This part turns a robot's forearm about its own length, ±180°, carrying up to 43 N m from a strain-wave cup to the forearm while four motor leads pass from outside it into the forearm. From the cup's seat as zero it meets: the cup (boss Ø27, bore Ø10, six M5 on Ø19, two Ø3 dowels on Ø22); a tail bearing of bore 30 at 1.5 to 5.5 mm; a Ø35 lip seal at 6.5 to 13.5; a crossed-roller inner ring of bore 55 at 64 to 79, with eight M5 threads on Ø65; and the forearm's face at 94, with a Ø54 pilot, eight M5 on Ø80 and a Ø4 dowel 42 mm off axis. A fixed ring of Ø94 bore surrounds the front end, the leads arrive between 14 and 64 mm, a bought rubber strip for a 4 mm wall covers the edge where they enter, and yearly need is 800.

Seal land, bearing seats and both pilots must share one axis, so the shaft is turned in one piece from C45, which also takes a ground seal land and short M5 threads.

The rear 22.5 mm is solid, for the cup's screws and dowels. Six M5 at 5 kN hold 6 × 5000 × 0.15 × 0.0095 = 43 N m by friction, just the peak, so the two dowels give the reserve.

From there a Ø40 bore runs forward for the leads, inside a Ø48 tube. They enter by a window 28 wide and 30 long with R6 corners, and two small holes beside it take a cable tie. Treated as an open tube, the windowed section sees 43,000 × 4 / 2300 = 75 MPa in shear, which C45 bears.

The Ø93 flange runs 0.5 clear of the ring. Its bearing screws lie in counterbores, with their heads 0.5 below the forearm's face.

The model, in build123d:

```python
"""Roll shaft. z runs along its axis toward the forearm, and the cup's seat, the brief's zero, lies at z = 128."""

import math
from collections import namedtuple
from build123d import *

SIDES = {"+Z": Plane.XY, "-Z": Plane((0, 0, 0), (1, 0, 0), (0, 0, -1)), "+X": Plane.YZ, "-X": Plane((0, 0, 0), (0, 1, 0), (-1, 0, 0)),
         "-Y": Plane.XZ, "+Y": Plane((0, 0, 0), (1, 0, 0), (0, 1, 0))}
LEAD_IN = 0.5
DRILL_POINT, JIG_DRILL_POINT = 0.18, 0.3  # of the diameter, at 140 and 118 degrees
SLIP, FINE, TIGHT = 0.03, 0.01, 0.01  # off a spigot; off one that centres a gear; at a bearing's seat
PIN_PRESS = 0.02
PITCHES = {3: 0.5, 4: 0.7, 5: 0.8, 6: 1, 8: 1.25, 10: 1.5, 12: 1.75}
CLEAR = {3: 3.4, 4: 4.5, 5: 5.5, 6: 6.6, 8: 9, 10: 11}
WAVE_BOSS = 27
WAVE_BOSS_T = 3.6
WAVE_BORE = 10
WAVE_BOSS_CIRCLE = 19
WAVE_PIN_CIRCLE, WAVE_PIN, WAVE_PIN_LENGTH = 22, 3, 12
Bearing = namedtuple("Bearing", "bore d width track roller", defaults=(0, 0))  # track: where its rings part
TAIL_BEARING = Bearing(30, 37, 4, 33)
ROLL_BEARING = Bearing(55, 120, 15, 85, 6)
ROLL_INNER_CIRCLE = 65
ROLL_SEAL = Bearing(35, 47, 7)
RING_FRONT = 222
ROLL_OUTPUT = 128
ROLL_FLANGE_D = 93
ROLL_TUBE, ROLL_WINDOW, ROLL_WINDOW_X, ROLL_TIE_ANGLE, ROLL_TIE_XS = (40, 48), (28, 30), 166, -25, (155, 174)
NECK_CIRCLE = 80
NECK_PILOT = 54
NECK_PIN, NECK_PIN_AT = 4, (42, 0)


def area(points):
    return sum(p[0] * q[1] - p[1] * q[0] for p, q in zip(points, [*points[1:], points[0]])) / 2


def corners(points):
    """Each corner (x, y, radius) of a closed outline as the start, middle and end of its arc."""
    out = []
    for before, here, after in zip([points[-1], *points], points, [*points[1:], points[0]]):
        p, r = Vector(*here[:2]), here[2] if len(here) > 2 else 0
        a, b = (Vector(*before[:2]) - p).normalized(), (Vector(*after[:2]) - p).normalized()
        half = math.acos(max(-1, min(1, a.dot(b)))) / 2
        out.append((p + a * (r / math.tan(half)), p + (a + b).normalized() * (r / math.sin(half) - r), p + b * (r / math.tan(half))) if r else (p, p, p))
    return out


def outline(points, plane=Plane.XY):
    """A sketch from its corners."""
    arcs, edges = corners(points if area(points) > 0 else points[::-1]), []
    for (start, middle, end), (following, _, _) in zip(arcs, [*arcs[1:], arcs[0]]):
        if (end - start).length > 1e-6:
            edges.append(Edge.make_three_point_arc(start, middle, end))
        if (following - end).length > 1e-6:
            edges.append(Edge.make_line(end, following))
    return plane * Face(Wire(edges))


def profile(points, at=Location()):
    """A half section (radius, height, corner radius), to revolve about the z of at."""
    return at * outline(points, Plane.XZ)


def rectangle(x0, y0, x1, y1, r=0):
    return [(x0, y0, r), (x1, y0, r), (x1, y1, r), (x0, y1, r)]


def centred(size, at=(0, 0), r=0):
    return rectangle(at[0] - size[0] / 2, at[1] - size[1] / 2, at[0] + size[0] / 2, at[1] + size[1] / 2, r)


def polar(d, angles, at=(0, 0)):
    return [(at[0] + d / 2 * math.cos(math.radians(a)), at[1] + d / 2 * math.sin(math.radians(a))) for a in angles]


def circle(d, count, at=(0, 0), staggered=False):
    return polar(d, [360 / count * (k + staggered / 2) for k in range(count)], at)


def spot(side, at, level):
    """The point at that level along the side's axis; at gives the other two coordinates, in their order."""
    k = "XYZ".index(side[1])
    return Vector(*at[:k], level, *at[k:])


def seat(side, at=(0, 0), level=0):
    """A place whose z looks out toward that side."""
    return Pos(spot(side, at, level)) * Location(SIDES[side])


def round_about(axis, angle, r, level=0):
    """A place at r from the z of axis, whose own z looks outward."""
    return axis * Rot(0, 0, angle) * seat("+X", (0, level), r)


def stepped(outside, inside, edge=LEAD_IN):
    """The half section of a turned piece. outside, inside: levels and diameters in turn, from the low end up. Its edges are chamfered."""
    def run(sizes):
        return [(d / 2, z) for k, d in enumerate(sizes[1::2]) for z in (sizes[2 * k], sizes[2 * k + 2])]
    points, out = run(outside) + run(inside)[::-1], []
    for before, here, after in zip([points[-1], *points], points, [*points[1:], points[0]]):
        p, a, b = Vector(*here), Vector(*before) - Vector(*here), Vector(*after) - Vector(*here)
        if here[0] > 3 and a.cross(b).Z < 0 and min(a.length, b.length) >= 2.5 * edge:
            out += [tuple(p + way.normalized() * edge)[:2] for way in (a, b)]
        elif (p - Vector(*before)).length > 1e-6:
            out.append(here)
    return out


Flat = namedtuple("Flat", "name side box top floor")
Bore = namedtuple("Bore", "name side at d top floor cored fit island", defaults=(0, False, 0))  # cored: what is open already
Pocket = namedtuple("Pocket", "name side points top floor")
Holes = namedtuple("Holes", "name side at d top floor kind through pitch", defaults=("drill", False, 0))  # kind: drill, tap, ream or sink
Passage = namedtuple("Passage", "name start end d")  # a hole between two points, drilled in a jig
Tapping = namedtuple("Tapping", "name place d depth through pitch", defaults=(False, 0))  # a thread down the z of place, drilled in a jig


def pitch_of(holes):
    return holes.pitch or PITCHES[holes.d]


def machine(features):
    """Takes the features out of the part that is being built."""
    for kind in (Flat, Pocket, Bore, Holes, Tapping, Passage):
        tools = []
        for f in (f for f in features if isinstance(f, kind)):
            if kind is Passage:
                place, depth = Location(Plane(f.start, z_dir=f.end - f.start)), (f.end - f.start).length
                tools.append(place * Solid.revolve(profile([(0, 0), (f.d / 2, 0), (f.d / 2, depth), (0, depth + JIG_DRILL_POINT * f.d)]), 360, Axis.Z))
                continue
            depth = f.depth if kind is Tapping else abs(f.top - f.floor)
            if kind in (Flat, Pocket):
                points = rectangle(*f.box) if kind is Flat else f.points
                face = outline([(u, v * (-1 if f.side in ("-X", "+Y", "-Z") else 1), r) for u, v, r in points], Plane(seat(f.side, level=f.floor)))
                tools.append(Solid.extrude(face, SIDES[f.side].z_dir * depth))
                continue
            r = f.d / 2
            if kind is Bore:
                mouth = [(r, depth - LEAD_IN), (r + LEAD_IN, depth)] if f.fit else [(r, depth)]
                section, places = [(f.island / 2, 0), (r, 0), *mouth, (f.island / 2, depth)], [seat(f.side, f.at, f.floor)]
            else:
                jig = kind is Tapping
                pilot = (jig or f.kind == "tap") and not f.through
                core, run_out, top = *((r - pitch_of(f) / 2, 2 * pitch_of(f)) if pilot else (0, 0)), depth + jig
                section = [*([(0, -run_out - (JIG_DRILL_POINT if jig else DRILL_POINT) * 2 * core), (core, -run_out), (core, 0)] if pilot else [(0, 0)]), (r, 0), (r, top), (0, top)]
                places = [f.place * Pos(0, 0, -depth)] if jig else [seat(f.side, at, f.floor) for at in f.at]
            tool = Solid.revolve(profile(section), 360, Axis.Z)
            tools += [place * tool for place in places]
        if tools:
            add(tools, mode=Mode.SUBTRACT)


ROLL_BEARING_X = RING_FRONT - 2 * ROLL_BEARING.width
NECK_SCREWS = circle(NECK_CIRCLE, 8, staggered=True)
WAVE_BOSS_SCREWS, WAVE_BOSS_PINS = circle(WAVE_BOSS_CIRCLE, 6), circle(WAVE_PIN_CIRCLE, 2, staggered=True)
WAVE_PIN_SUNK = WAVE_PIN_LENGTH - WAVE_BOSS_T + 0.1  # behind a flexspline's face
Turned = namedtuple("Turned", "outside inside cuts edge", defaults=((), LEAD_IN))


def turn(piece):
    """Adds a turned piece, with its holes and keyways, to the part that is being built."""
    revolve(profile(stepped(piece.outside, piece.inside, piece.edge)), Axis.Z)
    machine(piece.cuts)


ROLL_BEARING_END = ROLL_BEARING_X + ROLL_BEARING.width
ROLL_SCREW_SEAT = RING_FRONT - 5.5
ROLL_HOUSING_END = 142
ROLL_SEAL_X, TAIL_BEARING_X = ROLL_HOUSING_END - ROLL_SEAL.width - 0.5, ROLL_OUTPUT + 1.5
ROLL_WINDOW_OUTLINE = centred(ROLL_WINDOW, (0, ROLL_WINDOW_X), 6)


def wave_pin_holes(face):
    """For the two dowels of a flexspline that lies against the low end of a piece."""
    return Holes("Dowel holes", "-Z", WAVE_BOSS_PINS, WAVE_PIN - PIN_PRESS, face, face + WAVE_PIN_SUNK + 1, "ream")


ROLL_SHAFT = Turned(
    [ROLL_OUTPUT - 2.5, WAVE_BORE - FINE, ROLL_OUTPUT, WAVE_BOSS, TAIL_BEARING_X, TAIL_BEARING.bore + TIGHT, TAIL_BEARING_X + TAIL_BEARING.width, TAIL_BEARING.bore + 2, ROLL_SEAL_X - 0.4, ROLL_SEAL.bore,
     ROLL_HOUSING_END + 2, ROLL_TUBE[1], ROLL_BEARING_X, ROLL_BEARING.bore - FINE, ROLL_BEARING_END, 78, ROLL_BEARING_END + 1, ROLL_FLANGE_D, RING_FRONT, NECK_PILOT - 2 * SLIP, RING_FRONT + 3],
    [ROLL_OUTPUT - 2.5, 0, ROLL_HOUSING_END + 6, ROLL_TUBE[0], RING_FRONT + 3],
    [Holes("Flexspline threads", "-Z", WAVE_BOSS_SCREWS, 5, ROLL_OUTPUT, ROLL_OUTPUT + 10, "tap"), wave_pin_holes(ROLL_OUTPUT),
     Holes("Dowel hole", "+Z", [NECK_PIN_AT], NECK_PIN - PIN_PRESS, RING_FRONT, RING_FRONT - 8, "ream"),
     Holes("Bearing screw counterbores", "+Z", circle(ROLL_INNER_CIRCLE, 8), 9.5, RING_FRONT, ROLL_SCREW_SEAT, "sink"),
     Holes("Bearing screw holes", "+Z", circle(ROLL_INNER_CIRCLE, 8), CLEAR[5], ROLL_SCREW_SEAT, ROLL_BEARING_END, through=True),
     Holes("Forearm threads", "+Z", NECK_SCREWS, 5, RING_FRONT, ROLL_BEARING_END, "tap", True),
     Pocket("Cable window", "-Y", ROLL_WINDOW_OUTLINE, -ROLL_TUBE[1] / 2, -13),
     *(Passage("Hole for the tie", *(round_about(Location(), ROLL_TIE_ANGLE, r, x).position for r in (ROLL_TUBE[1] / 2, ROLL_TUBE[0] / 2 - 1)), 3.5) for x in ROLL_TIE_XS)])

with BuildPart() as shaft:
    turn(ROLL_SHAFT)

result = shaft.part
```
